One plate is the backbone of a robot hand, left or right. Heights count from the hand's mounting plane: four knuckle blocks stand on its front, 9.75 and 29.25 mm from the middle, with axes at 116 and 112 mm, each held by two M2.5 screws 14 and 23 mm below its axis and a 2 mm pin at 18.5 mm; each finger's actuator pushes with 150 N on a 2 mm pin 51 mm below the axis and 8 mm behind the plate's mid-plane, in a fork 4.2 mm wide. The hand's root takes two M3 screws 6.5 mm and two 3 mm pins 12.5 mm from the middle, at 16.2 mm; the thumb's servo (two M2 screws, 19.5 mm out, at 66 and 75 mm) and bearing (two M2.5, 5 and 11 mm out, at 23.7 mm) go on either side, and leads cross the plate near 40 mm. The hand's board stands behind the plate on two M2 screws, 19.5 mm out: seen from behind, the left one at 25.5 mm and the right one at 54.5 mm. Two 2.2 mm screws that join the shell's halves pass through the plate's middle at 75 and 94 mm. The shell leaves 82 mm at the knuckles; 100 a year.

I mill the frame from 6061-T6. The plate is 4 mm thick and 72 mm wide at the knuckles, and narrows to 36 mm at the root.

The actuators' pins lie well behind the plate, so four blades stand on its back, milled from the same solid. Each is 4 mm wide, to fit the fork, and 5 mm along the hand. The pin is 6 mm from the plate's surface: 150 N x 6 mm / 16.7 mm³ = 54 MPa at the blade's root, well under the alloy's yield. 

Thumb holes are drilled on both sides, so one frame serves both hands.

Reamed holes locate the knuckle blocks and the root by pins, and the screws clamp them. A knuckle block has one pin, so its screws also hold its angle. A 26 x 25 mm window at 40.5 mm lets the leads through. The top edge steps from 105.5 mm in the middle to 101.5 mm outside, following the knuckles.

The model, in OpenSCAD:

```openscad
// Palm frame. The knuckle blocks sit on its front; the blades on its back take the tails of the fingers' actuators.

$fn = 96;
eps = 0.01;

CLEAR_2 = 2.4;
CLEAR_3 = 3.4;
PRESS = 0.01;  // a pressed pin's hole is smaller by this all round
ADAPTER_T = 12;
TANG = [4.5, 32, 8];
FRAME_T = 4;
TANG_SCREW = 6.5;
TANG_PIN = [3, 8, 12.5];
FINGER_PITCH = 19.5;
// index, middle, ring, little: pitches toward the thumb's side, height of the knuckle
FINGERS = [[1.5, 112], [0.5, 116], [-0.5, 116], [-1.5, 112]];
PIN = 2;
CRANK = [-8, -6.7];
PUSHER_TAIL = -51;
BLADE = [4, 5];
BLOCK_SCREWS = [-14, -23];
BLOCK_SCREW_D = 2.5;
BLOCK_PIN = -18.5;
FRAME_END = -10;
THUMB_AXIS = [13, 19.5, 43];
THUMB_HUB = [17, -16, 9];
THUMB_BEARING_T = 6;
THUMB_BEARING_SCREWS = [8.5, 14.5];
THUMB_BEARING_SCREW_D = 2.5;
THUMB_SERVO_Z = 53;
THUMB_SERVO_SCREWS = [13, 22];
SHELL_SCREWS = [75, 94];
HAND_BOARD_Z = 40;
HAND_BOARD_HOLES = [[-19.5, -14.5], [19.5, 14.5]];
HAND_BOARD_SCREW_D = 2;
BOTH = [-1, 1];

THUMB_BEARING_Z = THUMB_AXIS[2] + THUMB_HUB[1] - 0.3 - THUMB_BEARING_T / 2;
TANG_Z = ADAPTER_T + TANG[2] / 2 + 0.2;

outer = FINGERS[0][1] + FRAME_END - 0.5;
middle = FINGERS[1][1] + FRAME_END - 0.5;
// corners of one side: y, z, radius
half = [
    [18, ADAPTER_T + 0.3, 1],
    [25, 24, 5],
    [36, 62, 10],
    [36, outer, 1],
    [FINGER_PITCH + 2, outer, 3.5],
    [FINGER_PITCH - 2, middle, 2]
];

function unit(v) = v / norm(v);
function xy(p) = [p[0], p[1]];

// Points of the arc that rounds the corner "here"
function rounded(before, here, after) =
    let (
        corner = xy(here),
        r = here[2],
        a = unit(xy(before) - corner),
        b = unit(xy(after) - corner),
        half_angle = acos(a * b) / 2,
        centre = corner + unit(a + b) * r / sin(half_angle),
        start = corner + a * r / tan(half_angle) - centre,
        from = atan2(start[1], start[0]),
        sweep = -sign(cross(a, b)) * (180 - 2 * half_angle),
        n = ceil(abs(sweep) * $fn / 360)
    )
    [for (i = [0:n]) centre + r * [cos(from + sweep * i / n), sin(from + sweep * i / n)]];

// A face through corners [u, v, radius]
module outline(points) {
    n = len(points);
    polygon([
        for (i = [0:n - 1])
            each rounded(points[(i + n - 1) % n], points[i], points[(i + 1) % n])
    ]);
}

module hole(y, z, d) {
    translate([y, z]) circle(d = d);
}

module plate_profile() {
    difference() {
        outline(concat(half, [for (i = [len(half) - 1:-1:0]) [-half[i][0], half[i][1], half[i][2]]]));

        translate([0, HAND_BOARD_Z + 0.5])
            offset(r = 4) square([26 - 8, 25 - 8], center = true);

        // knuckle blocks
        for (f = FINGERS) {
            hole(f[0] * FINGER_PITCH, f[1] + BLOCK_PIN, PIN - 2 * PRESS);
            for (dz = BLOCK_SCREWS)
                hole(f[0] * FINGER_PITCH, f[1] + dz, BLOCK_SCREW_D);
        }

        for (i = BOTH) {
            // thumb's bearing and servo
            for (y = THUMB_BEARING_SCREWS)
                hole(i * (THUMB_AXIS[1] - y), THUMB_BEARING_Z, THUMB_BEARING_SCREW_D);
            for (z = THUMB_SERVO_SCREWS)
                hole(i * THUMB_AXIS[1], THUMB_SERVO_Z + z, CLEAR_2);

            // tang
            hole(i * TANG_SCREW, TANG_Z, CLEAR_3);
            hole(i * TANG_PIN[2], TANG_Z, TANG_PIN[0] - 2 * PRESS);
        }

        for (z = SHELL_SCREWS)
            hole(0, z, CLEAR_2);
        for (h = HAND_BOARD_HOLES)
            hole(-h[0], HAND_BOARD_Z + h[1], HAND_BOARD_SCREW_D);
    }
}

module plate() {
    sink = TANG_PIN[0] + 0.6;
    difference() {
        rotate([90, 0, 90])
            linear_extrude(FRAME_T, center = true) plate_profile();

        // countersinks of the tang's pins, on the back
        for (i = BOTH)
            translate([-FRAME_T / 2 - eps, i * TANG_PIN[2], TANG_Z])
                rotate([0, 90, 0])
                    cylinder(r1 = sink / 2 + eps, r2 = 0, h = sink / 2 + eps);
    }
}

// Blade for the tail of an actuator, with its pin's hole
module blade() {
    length = BLADE[1] / 2 - CRANK[0];
    difference() {
        translate([-length, -BLADE[0] / 2, -BLADE[1] / 2])
            cube([length, BLADE[0], BLADE[1]]);
        translate([CRANK[0], 0, 0])
            rotate([90, 0, 0])
                cylinder(d = PIN - 2 * PRESS, h = BLADE[0] + 2 * eps, center = true);
    }
}

union() {
    plate();
    for (f = FINGERS)
        translate([0, f[0] * FINGER_PITCH, f[1] + PUSHER_TAIL]) blade();
}
```
